The fascia marks a sloping control panel and passes finger pressure to three switches under it. The panel's flat is 225 × 82 mm; positions are from the middle of its lower edge. Switch tips, 3.5 mm across, stand 0.1 mm below the surface in 16 mm holes at x = −92, −21 and 56.5 (set, heat and stir), y = 12.5, and move 0.25 mm. Shafts with 10 mm hexagon nuts that stand 0.5 mm proud come through at x = −56.5, 21 and 92 (temperature, speed and ramp), y = 12.5; their knobs are 20.6 mm across and turn 300°, and the last two need a scale. Lamps 3 mm across sit at (−21, 26), (56.5, 26) and (92, 56). A red window pane, 55.6 × 26.6 mm, lies flush at (−56.5, 58.5). A clear film will cover the front. Quantity is 300 a year, without cutting dies.

A laser can cut and mark this in one job with no die, so it is 0.5 mm polyester film, 224 × 81 mm.

The keys are part of the sheet. A 0.5 mm slit runs round each 15 mm disc except for a 4 mm hinge at the top, so the disc bends down onto its switch and the switch's own dome returns it. A 10 mm ring shows where to press.

Holes of 13 mm clear the corners of the nuts, and the film's thickness brings its face level with them. The scale ticks run from 11 to 14 mm radius, just outside the knobs' skirts. There are seven, 50° apart from −150° to 150°, so they mark the knobs' whole 300° in even steps; a scale of 270° would stop 15° short at each end. The end two stop at 13 mm radius to stay 1.1 mm inside the lower edge. Rings, ticks and names are engraved 0.3 mm deep, leaving 0.2 mm of film. The 49 × 21 mm display opening overlaps the pane by at least 2.8 mm and hides its edge.

Without names the heat and stir keys would look alike. The names of the three keys and three knobs are therefore engraved above them, in capitals 3 mm high and centred on y = 32, where they clear the scales, lamps and display.

CAD program (build123d, mm):

```python
"""Fascia."""

from build123d import *

FASCIA_W, FASCIA_H, FASCIA_T, ENGRAVE, LINE = 224, 81, 0.5, 0.3, 0.45
ROW = 12.5
KEYS, KNOBS = [(x, ROW) for x in (-92, -21, 56.5)], [(x, ROW) for x in (-56.5, 21, 92)]
KEY_RIM = 10
KEY_HOLE, KEY_SLIT, KEY_HINGE = 16, 0.5, 4  # each key is a tongue of the film, over its switch
TICKS, TICK_R = (-150, -100, -50, 0, 50, 100, 150), (11, 14)
END_TICK_R = (11, 13)  # the first and last tick stop short of the film's lower edge
NAMES, NAME_Y, NAME_SIZE = ("SET", "HEAT", "STIR", "TEMPERATURE", "SPEED", "RAMP"), 32, 4.2  # a font size of 4.2 gives capitals 3 high
LAMPS, LAMP_HOLE = [(KEYS[1][0], 26), (KEYS[2][0], 26), (KNOBS[2][0], 56)], 3.2
DISPLAY_AT, DISPLAY_WINDOW = (KNOBS[0][0], 58.5), (49, 21, 3)
NUT_ROOM = 13


def overlay_outline():
    with BuildSketch() as outline:
        Rectangle(FASCIA_W, FASCIA_H, align=(Align.CENTER, Align.MIN))
        with Locations(KNOBS):
            Circle(NUT_ROOM / 2, mode=Mode.SUBTRACT)
    return outline.sketch


def fascia_outline():
    with BuildSketch() as outline:
        add(overlay_outline())
        with Locations(DISPLAY_AT):
            RectangleRounded(*DISPLAY_WINDOW, mode=Mode.SUBTRACT)
        with Locations(LAMPS):
            Circle(LAMP_HOLE / 2, mode=Mode.SUBTRACT)
        with Locations(KEYS):
            Circle(KEY_HOLE / 2, mode=Mode.SUBTRACT)
            Circle(KEY_HOLE / 2 - KEY_SLIT)
            Rectangle(KEY_HINGE, KEY_HOLE / 2 + KEY_SLIT, align=(Align.CENTER, Align.MIN))
    return outline.sketch


with BuildPart() as fascia:
    extrude(fascia_outline(), FASCIA_T)
    with BuildSketch(Plane.XY.offset(FASCIA_T)):
        with Locations(KNOBS[1:]):
            for angles, radii in ((TICKS[1:-1], TICK_R), ((TICKS[0], TICKS[-1]), END_TICK_R)):
                with Locations([Rot(0, 0, a) * Pos(0, sum(radii) / 2) for a in angles]):
                    Rectangle(LINE, radii[1] - radii[0])
        with Locations(KEYS):
            Circle((KEY_RIM + LINE) / 2)
            Circle((KEY_RIM - LINE) / 2, mode=Mode.SUBTRACT)
        for name, (x, _) in zip(NAMES, KEYS + KNOBS):
            with Locations((x, NAME_Y)):
                Text(name, NAME_SIZE, align=(Align.CENTER, Align.CENTER))
    extrude(amount=-ENGRAVE, mode=Mode.SUBTRACT)

result = fascia.part
```
